The rotating output body of our joint reducer is closed on the motor side by this piece. Depths count from the face that meets the carrier's three posts; there is room to 24.5 mm.

The lower main bearing, 120 mm bore, lies from 0 to 16 deep, with a 1.5 mm spacer ring behind it, 131 across and 120.4 in the bore. Three cranks stand at radius 36, each with a 35 mm bearing cup and shim down to 14.15 deep, then a 1.5 mm DIN 472 circlip. Midway between cranks are the posts, each with an 8 mm dowel at radius 37 and two M10 × 25 screws at radius 47, 15° to either side, needing 15 mm in the post. A 22 mm pinion passes through the centre.

It passes on 625 N m and 11 kN sideways at the peak, in grease. It must come off again without prying. Yearly need: 4,000.

Half the reducer's peak torque enters here through the crank bearings and leaves by friction at the posts. A forged 42CrMo4 disc, turned and drilled, stands the screws' clamping.

It is 21 mm thick, inside the 24.5 allowed. Counterbores 11 mm deep sink the 10 mm screw heads and leave 10 mm under them, so the screws reach 15 mm into the posts. The 120.02 mm seat grips the main bearing. An undercut 0.9 mm wide at its foot lets the flat spacer sit square on the 131 mm shoulder.

Cup seats are 34.98 mm for a press fit. They are bored with the carrier screwed on, so both ends of a crank run in line, and the two halves stay a pair.

Three M6 holes over the posts lift the flange off its dowels, and three 3 mm holes push the bearing off through its spacer. The centre is open to 28 mm for the pinion.

CAD program (build123d, mm):

```python
"""Hold flange. z = 0 is its outer face, on the motor side; the face that meets the posts is z = 21, and depths count down from there."""

from math import cos, radians, sin
from build123d import *

edge = 0.5  # broken edges and lead-ins
ring_z = 21
main_bore = 120
main_w = 16
main_seat_d = main_bore + 0.02  # m5
shoulder_d = 131
knock_d, knock_r = 3, 62.5  # three holes behind each inner ring, to push it off its seat
spacer_t = 1.5
taper_d = 35
taper_w = 11.75
cup_seat_d = taper_d - 0.02  # N7, since the load goes round in the cup
washer_t = 1.4
shim_t = 1
bore_clip_t, bore_groove_d, bore_groove_w = 1.5, 37, 1.6  # DIN 472, 35
housing_z = ring_z - main_w
spacer_z = housing_z - spacer_t
lower_clip_z = ring_z - washer_t - taper_w - shim_t
undercut_w, undercut = 0.9, 0.3  # at a ground shoulder, so that a flat ring seats and stays centred
cranks = 3
crank_r = 36
passage_d = 28  # for the motor's pinion
screw_r = 47
screw_angle = 15
screw_hole_d, counterbore_d, counterbore_depth = 11, 17, 11
dowel_d = 8
dowel_r = 37
lift_d, lift_r = 6, 52.5  # M6 over each post: screws there lift the hold flange off its dowels
ON_FLOOR = (Align.CENTER, Align.CENTER, Align.MIN)


def polar(r, angle):
    return r * cos(radians(angle)), r * sin(radians(angle))


crank_angles = [k * 360 / cranks for k in range(cranks)]
land_angles = [a + 180 / cranks for a in crank_angles]
crank_spots = [polar(crank_r, a) for a in crank_angles]
screw_spots = [polar(screw_r, a + side * screw_angle) for a in land_angles for side in (-1, 1)]
dowel_spots = [polar(dowel_r, a) for a in land_angles]
lift_spots = [polar(lift_r, a) for a in land_angles]
knock_spots = [polar(knock_r, a) for a in crank_angles]


def half_section(points, chamfers=(), fillets=()):
    """A section to revolve about Z, from (radius, height) corners; chamfers and fillets are (corner number, size)."""
    with BuildSketch(mode=Mode.PRIVATE) as section:
        Polygon(*points, align=None)
        for treat, corners in ((chamfer, chamfers), (fillet, fillets)):
            for k, size in corners:
                treat(section.vertices().sort_by_distance((*points[k], 0))[0], size)
    return Plane.XZ * section.sketch


undercut_r, undercut_top = main_bore / 2 - undercut, spacer_z + undercut_w
corners = [
    (passage_d / 2, 0), (shoulder_d / 2, 0), (shoulder_d / 2, spacer_z), (undercut_r, spacer_z), (undercut_r, undercut_top),
    (main_seat_d / 2, undercut_top), (main_seat_d / 2, ring_z), (passage_d / 2, ring_z)]
with BuildPart() as flange:
    revolve(half_section(corners, [(k, edge) for k in (0, 1, 6, 7)]), Axis.Z)
    with Locations(Plane.XY.offset(ring_z)):
        with Locations(*crank_spots):  # seats of the lower cups
            CounterSinkHole(cup_seat_d / 2, cup_seat_d / 2 + edge, ring_z, 90)
        with Locations(*dowel_spots):
            CounterSinkHole(dowel_d / 2, dowel_d / 2 + edge, ring_z, 90)
        with Locations(*lift_spots):
            Hole(lift_d / 2, ring_z)
    with Locations(Plane.XY.offset(spacer_z)), Locations(*knock_spots):
        Hole(knock_d / 2, spacer_z)
    with Locations(Plane.XY.offset(lower_clip_z - bore_clip_t)), Locations(*crank_spots):
        Cylinder(bore_groove_d / 2, bore_groove_w, align=ON_FLOOR, mode=Mode.SUBTRACT)
    with Locations(*[Location((x, y, 0), (180, 0, 0)) for x, y in screw_spots]):
        CounterBoreHole(screw_hole_d / 2, counterbore_d / 2, counterbore_depth, ring_z)

result = flange.part
```
